Design the conductor of a 15 kV tap plug, 20,000 a year. Datum: its face on the cable lug.

- A 5/8-11 UNC stud enters there and needs 32 mm of thread. A 3/8 in hex key, coming down the axis from the far end, tightens the plug to 81 N·m.
- The contact holder has an M20 x 1 tail from 66 to 78 mm and a 24 mm shoulder at 78.
- Beyond it, from 132 mm, a 24.2 mm tube slides 16 mm outward. It needs a 24.5 mm bore from 127 to 173. The foam seal round it is 25.5 mm across when free, and goes in with it from the far end.
- The nose piece has an M28 x 1 thread from 176 to 188, and a 30.5 mm rib that seats at 188.
- Rubber is moulded round the part at 170 °C: 39.9 mm across at 1 mm, 34 mm at 209.6.

It carries 600 A at the lug and 200 A to the holder. Contacts reaching out to 182 mm must lie in air at its potential. Limit: 0.25 kg.

The mass limit picks the metal: this shape weighs about 0.21 kg in aluminium 6061-T6 and 0.68 in copper. It is turned from bar in two set-ups, then tinned and primed for the rubber.

The rear is 31.75 mm across, which gives 538 mm² on the lug (1.1 A/mm² at 600 A) and leaves 4 mm of rubber at the cone's tip. The front is a sleeve to 188 mm, so it screens the contacts even when they are thrown out. Its wall is 3 mm, and 1.25 outside the nose thread.

The key drives a 9.6 mm hexagon between the stud hole and the holder's hole. It is open at both ends, so a broach can pass through. About 21.6 mm of full flats keep the mean pressure at 163 MPa under 81 N·m.

The bore is 24.25 mm round the holder and opens to 24.5 for the sliding tube. A taper to 26.2 mm before the nose thread leads the tube's seal in.

The model, in build123d:

```python
"""Core. Conductor: stud thread, drive socket, and the sleeve that screens the contacts."""

from math import radians, tan
from build123d import *

HOLDER_AT = 66
FLOOR_AT = 78  # floor of the core's sleeve
DRILL_POINT = 140
LEAD = 1
CORE_D, CORE_L, CORE_EDGE = 31.75, 188, 0.4
SLEEVE_D, SLEEVE_TAPER, SLEEVE_RIM_R = 30.5, (92, 100), 0.6
STUD_D = 15.875
STUD_DEPTH = 32
STUD_DRILL, STUD_DRILL_DEPTH, STUD_MOUTH_D = 13.5, 39, 16.5
HEX_AF = 9.6  # ASME B18.3 socket for a 3/8 in key
TAIL_D, TAIL_PITCH = 20, 1  # M20 x 1, for the contact holder
TAIL_DRILL, TAIL_TAP_AT, TAIL_DRILL_AT = TAIL_D - TAIL_PITCH, HOLDER_AT - 1.5 * TAIL_PITCH, HOLDER_AT - 3 * TAIL_PITCH
SLEEVE_DRILL, SLEEVE_BORE, SLEEVE_BORE_AT = 24.25, 24.5, 127
SPIGOT_D = 28
SPIGOT_FLOOR_AT = 175
SEAL_LEAD_D, SEAL_LEAD_L = 26.2, 2  # lead-ins of nose piece and sleeve


def half_section(*corners):
    """A sketch to revolve about Z, through corners (diameter, z) or (diameter, z, fillet radius)."""
    with BuildSketch(Plane.XZ) as section:
        Polygon(*[(d / 2, z) for d, z, *_ in corners], align=None)
        for d, z, radius in (c for c in corners if len(c) == 3):
            fillet(section.vertices().sort_by_distance((d / 2, z))[0], radius)
    return section.sketch


def point_length(d):
    """Length of a drill's point."""
    return d / 2 / tan(radians(DRILL_POINT / 2))


with BuildPart() as core:
    revolve(half_section((0, 0), (CORE_D - 2 * CORE_EDGE, 0), (CORE_D, CORE_EDGE), (CORE_D, SLEEVE_TAPER[0]),
                         (SLEEVE_D, SLEEVE_TAPER[1]), (SLEEVE_D, CORE_L, SLEEVE_RIM_R), (0, CORE_L)), Axis.Z)
    # stud hole
    revolve(half_section((0, 0), (STUD_MOUTH_D, 0), (STUD_D, (STUD_MOUTH_D - STUD_D) / 2), (STUD_D, STUD_DEPTH),
                         (STUD_DRILL, STUD_DEPTH), (STUD_DRILL, STUD_DRILL_DEPTH),
                         (0, STUD_DRILL_DEPTH + point_length(STUD_DRILL))), Axis.Z, mode=Mode.SUBTRACT)
    # tapped hole for the holder's tail
    revolve(half_section((0, TAIL_DRILL_AT - point_length(TAIL_DRILL)), (TAIL_DRILL, TAIL_DRILL_AT), (TAIL_DRILL, TAIL_TAP_AT),
                         (TAIL_D, TAIL_TAP_AT), (TAIL_D, FLOOR_AT), (0, FLOOR_AT)), Axis.Z, mode=Mode.SUBTRACT)
    # sleeve bore and the nose piece's thread
    revolve(half_section((0, FLOOR_AT), (SLEEVE_DRILL, FLOOR_AT), (SLEEVE_DRILL, SLEEVE_BORE_AT - LEAD), (SLEEVE_BORE, SLEEVE_BORE_AT),
                         (SLEEVE_BORE, SPIGOT_FLOOR_AT - SEAL_LEAD_L), (SEAL_LEAD_D, SPIGOT_FLOOR_AT),
                         (SPIGOT_D, SPIGOT_FLOOR_AT), (SPIGOT_D, CORE_L), (0, CORE_L)), Axis.Z, mode=Mode.SUBTRACT)
    # drive socket, broached through; the stud and the clamped lug shut it in service
    with BuildSketch(Plane.XY.offset(STUD_DRILL_DEPTH)):
        RegularPolygon(HEX_AF / 2, 6, major_radius=False)
    extrude(amount=TAIL_DRILL_AT - STUD_DRILL_DEPTH, mode=Mode.SUBTRACT)

result = core.part
```
